Where the mast leaves the tower of a driverless pallet truck, a cap closes the gap round its sides and back and keeps dust out. Measure x from the truck's middle, y from its front face and z from the floor. The mast fills x ±90 and y 233 to 305. Behind it stands a steel wall, x ±100, y 305 to 317, up to z 1020, with two M4 threads at x ±30, z 985. The tower's side panels have their outer faces at x ±133 and y 348.5 and end at z 999; they are fitted after the cap. In front, the front cover's rear edge slants from x ±103, y 231, z 1035 out to x ±133, y 260, z 999, and the cap should carry its slopes on. The cover is 3 mm thick, and its cut face reaches about 8 mm farther back than this edge. From x ±101 to ±93 its top drops from z 1035 to 1031, and stays there in front of the mast; the cut face ends at y 235 at x ±101 and at y 230 from x ±93 inward. No load but a hand leaning on it. Plan for 200 a year, visible, in the cover's colour.

The cap needs sloping outer faces and a fixing hidden inside, and a mould gives both in one piece. It is ABS with 2.5 mm walls, open underneath so that it leaves the mould straight, then drilled in a jig and painted silver.

In plan it is a U round the mast, 0.5 mm clear at the sides and back. The top at z 1035 is narrow, x ±103, and the sides slope out to x ±133 at z 1001, so they continue the front cover's slopes. A 2 mm upright rim meets the side panels at z 999. The front ends are cut to the cover's slant, about 10 mm behind its edge; the cover's cut face fills 8 mm of that and leaves a seam of about 2 mm. On top, beside the mast, the cover ends sooner, and the opening is 5 to 10 mm.

Bare, the cap would let fine dust in: the 0.5 mm round the mast and the 2 to 10 mm at the front ends are open from above. So soft self-adhesive foam, 3 mm thick, is stuck inside it after painting. Under the top's inner edge the foam stands out 2.5 mm and presses on the mast. The mast's rear corners are rounded at 5 mm, which leaves 2.8 mm open across each corner; there the strips from both edges reach 3.5 mm, where strips standing out 1.5 mm would reach only 2.1 mm.

The same foam stands out 15 mm from both front ends, down the slopes and across the top, where it also touches the mast's sides. Once the front cover is on, the foam is tucked under its edge by hand, before the side panels close the tower. Beside the mast, where the opening is widest, it laps 5 mm under.

In front of the mast the cover leaves about 3 mm open, out of the cap's reach. The front cover's designer is asked for foam 8 mm thick and 180 mm long inside that edge, to press on the mast.

A tab 84 mm wide hangs inside, down the wall's back to z 975, and takes the two M4 screws. The side panels go on afterwards and hide them. The tab thins by 0.6° downward so that it releases. At its root it is 3 mm thick, which leaves 2 mm at the screws; a root of 1.5 mm would leave 0.6 mm. But a 2.5 mm wall takes only about 1.5 mm without a sink mark, so a line shows across the rear slope of each moulding. It is filled and rubbed down before painting.

The model, in build123d:

```python
"""Tower cap. Carries the front cover's bevels on round the mast."""

import math
from build123d import *

SKIN_T = 1.5
WALL = 2.5
RIB_DRAFT = 0.6
RIM = 2
CLEAR = {3: 3.4, 3.5: 3.9, 4: 4.5, 4.2: 4.6, 5: 5.5, 6: 6.6, 8: 9, 10: 11, 12: 13.5}  # holes for screws
SEAM = 0.5  # between covers
WALL_Y = 305
WALL_T = 12
NECK, TAPER = 80, 0.1  # half the width of the face, which grows toward the mast
ARCH_Z, ARCH_R, ARCH_A, TOWER_TOP = 740, 227, 51, 1035
TOWER_X, TOWER_KNEE, TOWER_EAVES, TOWER_CAP_END = 133, 260, 999, 315
TOWER_POST = 30
CAP_SCREW = (30, 985)
TOWER_END = WALL_Y + WALL_T + TOWER_POST + SKIN_T
MAST_W = 180
MAST_Y = 233
DOWN = (0, 0, -1)
RIGHT = (1, 0, 0)
REAR = (0, 1, 0)


def sin(angle):
    return math.sin(math.radians(angle))


def cos(angle):
    return math.cos(math.radians(angle))


def each_side(*points):
    """The points, then their mirror images across x = 0."""
    return [*points, *((-x, *rest) for x, *rest in points)]


def run(*points):
    """Edges through the points; a third number rounds that corner."""
    spots, edges = [Vector(*p[:2]) for p in points], []
    last = spots[0]
    for before, at, after, point in zip(spots, spots[1:], spots[2:], points[1:]):
        come, go = (at - before).normalized(), (after - at).normalized()
        reach = point[2] * math.tan(math.acos(come.dot(go)) / 2) if len(point) > 2 else 0
        if (at - come * reach - last).length > 1e-6:
            edges.append(Edge.make_line(last, at - come * reach))
        last = at + go * reach
        if reach:
            edges.append(Edge.make_tangent_arc(at - come * reach, come, last))
    return edges + [Edge.make_line(last, spots[-1])] * ((spots[-1] - last).length > 1e-6)


def outline(*points):
    """A face within the points; the first corner is sharp."""
    return Face(Wire(run(*points, points[0])))


def symmetric(*half):
    """A face from its right half, bottom to top."""
    return outline(*half, *((-x, *rest) for x, *rest in half[::-1]))


def pointing(way, *points):
    """Places whose z axis points that way."""
    return [Plane(p, z_dir=way).location for p in points]


def bores(d, depth, places, point=False):
    """Holes in the open part, each going in against its place's z axis; with the drill's point if they are blind."""
    with Locations(*places):
        Cylinder(d / 2, depth, align=(Align.CENTER, Align.CENTER, Align.MAX), mode=Mode.SUBTRACT)
        if point:
            with Locations((0, 0, -depth)):
                Cone(0, d / 2, 0.3 * d, align=(Align.CENTER, Align.CENTER, Align.MAX), mode=Mode.SUBTRACT)


def block(x, y, z, mode=Mode.ADD):
    """A box in the open part, from its three spans."""
    with Locations((min(x), min(y), min(z))):
        Box(abs(x[1] - x[0]), abs(y[1] - y[0]), abs(z[1] - z[0]), align=Align.MIN, mode=mode)


def rib(x, y, z):
    """A moulded wall in the open part: it hangs from its three spans' top, and thins toward its lower edge."""
    extrude(Plane.XY.offset(z[1]) * outline((x[0], y[0]), (x[0], y[1]), (x[1], y[1]), (x[1], y[0])), z[1] - z[0], dir=DOWN, taper=RIB_DRAFT)


RAMP = (TOWER_TOP - ARCH_Z - ARCH_R * sin(ARCH_A)) / cos(ARCH_A)  # the front cover's face bends back in an arch, then runs straight up to the mast; this is the straight run's length


def tower_plane(angle, ramp=0):
    """Square to the tower's face, so far round the arch and up the ramp; its y points inward."""
    y, z = ARCH_R * (1 - cos(angle)) + ramp * sin(angle), ARCH_Z + ARCH_R * sin(angle) + ramp * cos(angle)
    return Plane((0, y, z), RIGHT, (0, sin(angle), cos(angle)))


CAP_FRONT = tower_plane(ARCH_A, RAMP).origin.Y + 9.5  # the tower cap begins behind the front cover's upper edge


def tower_cap_body(depth=0):
    """The tower cap as a solid, or what lies so deep under its skin; it is open toward the front."""
    half, eaves = NECK + TAPER * tower_plane(ARCH_A, RAMP).origin.Y, TOWER_EAVES + RIM

    def level(z):
        down = (TOWER_TOP - z - 1.4 * depth) / (TOWER_TOP - eaves)
        x, rear = min(half + (TOWER_X - half) * down, TOWER_X - depth), min(TOWER_CAP_END + (TOWER_END - TOWER_CAP_END) * down, TOWER_END - depth)
        return Plane.XY.offset(z) * symmetric((x, MAST_Y), (x, rear, 5 - depth))

    with BuildPart() as body:
        loft([level(z) for z in (TOWER_EAVES, eaves - 0.4 * depth, TOWER_TOP - depth)], ruled=True)
    return body.part


def tower_cap_mouth():
    """What lies in front of the tower cap's slanted end."""
    return extrude(Plane.YZ * outline((0, TOWER_EAVES), (TOWER_KNEE + 10, TOWER_EAVES), (CAP_FRONT, TOWER_TOP), (0, TOWER_TOP)), 2 * TOWER_X, both=True, mode=Mode.PRIVATE)


drilled = True

skin, room, tab = tower_cap_body(), tower_cap_body(WALL), WALL_Y + WALL_T
with BuildPart() as cap:
    add(skin)
    add([room, tower_cap_mouth()], mode=Mode.SUBTRACT)
    block((-MAST_W / 2 - SEAM, MAST_W / 2 + SEAM), (0, WALL_Y + SEAM), (TOWER_EAVES, TOWER_TOP), Mode.SUBTRACT)  # foam under this edge closes the gap to the mast
    rib((-CAP_SCREW[0] - 12, CAP_SCREW[0] + 12), (tab - 0.1, tab + WALL + 0.4), (CAP_SCREW[1] - 10, TOWER_TOP - 5.5))  # its sink mark is filled before painting
    if drilled:
        bores(CLEAR[4], 2 * WALL, pointing(REAR, *each_side((CAP_SCREW[0], tab + 1.5 * WALL, CAP_SCREW[1]))))

result = cap.part
```
